- Job: lead a robot's cables up through its greased, turning first axis, and keep the grease off them.
- Datum: underside of the base's deck, z = 0, upwards positive, on the axis.
- Deck: 26 mm thick, with a 70 mm bore and four M5 threads in its underside on an 84 mm circle. Other screw heads leave a free circle of 112 mm below it.
- Gears turn round the part from z = 78 to 161, with a bore of 70 mm.
- A lip seal 65 × 85 × 8 in the turret sits at z = 163 to 171. The part is pushed up into it from below. The seal turns at up to 35 rpm.
- Bought edge bushes for a 58 mm bore protect the cables at both ends.
- Grease stands round the part above the deck and must not leak down past it.
- 3,000 a year.

The part is a static seal at the deck, a running seal at the top and a smooth way for cables between them. I turn it from C45 hollow bar, which can be induction hardened where the lip runs.

A 96 mm flange, 6 mm thick, bears on the deck's underside inside the free circle. Above it a 12 mm long pilot centres in the 70 mm bore and carries an O-ring groove, which stops the grease. The body then drops to 66 mm and leaves 2 mm all round inside the gears. With the 58 mm bore the wall is 4 mm.

The top 24 mm is the 65 mm seal track. It is ground in one setting with the pilot, so that the lip runs true to the axis. Its lead-in cone is 4 mm long and starts at z = 174, above the seal, so the lip slides on without damage and then rests on the full diameter.

CAD program (CadQuery, mm):

```python
"""Cable tube."""

import cadquery as cq

CLEARANCE = {3: 3.4, 4: 4.5, 5: 5.5, 6: 6.6, 8: 9, 10: 11, 12: 13.5, 16: 18}
LEAD_IN = 0.5
PILOT_PLAY = 0.03
GROOVE_DEPTH = 1.55
GROOVE_WIDTH = 2.8
LIP_CONE = (4, 4)  # DIN 3760: how far under the diameter a seal's lead-in starts, and its length; it ends ahead of the lip
TUBE_SEAL_BORE = 65
BASE_BORE = 70
TUBE_GROOVE = 6

flange, pilot, body, seal, bore = (d / 2 for d in (96, BASE_BORE - PILOT_PLAY, 66, TUBE_SEAL_BORE, 58))
bottom, top = -6, 178

# The (radius, z) outline, with a lead-in on each open edge
outline = [
    (flange - LEAD_IN, bottom),
    (flange, bottom + LEAD_IN),
    (flange, -LEAD_IN),
    (flange - LEAD_IN, 0),
    (pilot, 0),
    (pilot, 12 - LEAD_IN),
    (pilot - LEAD_IN, 12),
    (body, 12),
    (body, 154),
    (seal, 154),
    (seal, top - LIP_CONE[1]),
    (seal - LIP_CONE[0] / 2, top),
    (bore + LEAD_IN, top),
    (bore, top - LEAD_IN),
    (bore, bottom + LEAD_IN),
    (bore + LEAD_IN, bottom),
]
tube = cq.Workplane("XZ").polyline(outline).close().revolve(360, (0, 0), (0, 1))

# An O-ring groove in the spigot
groove = (
    cq.Workplane("XZ")
    .moveTo(BASE_BORE / 2, TUBE_GROOVE)
    .rect(2 * GROOVE_DEPTH, GROOVE_WIDTH)
    .revolve(360, (0, 0), (0, 1))
)
tube = tube.cut(groove)

# Clearance holes through the flange
bolts = (
    cq.Workplane("XY", origin=(0, 0, bottom))
    .polarArray(84 / 2, 45, 360, 4)
    .circle(CLEARANCE[5] / 2)
    .extrude(-bottom)
)
result = tube.cut(bolts)
```
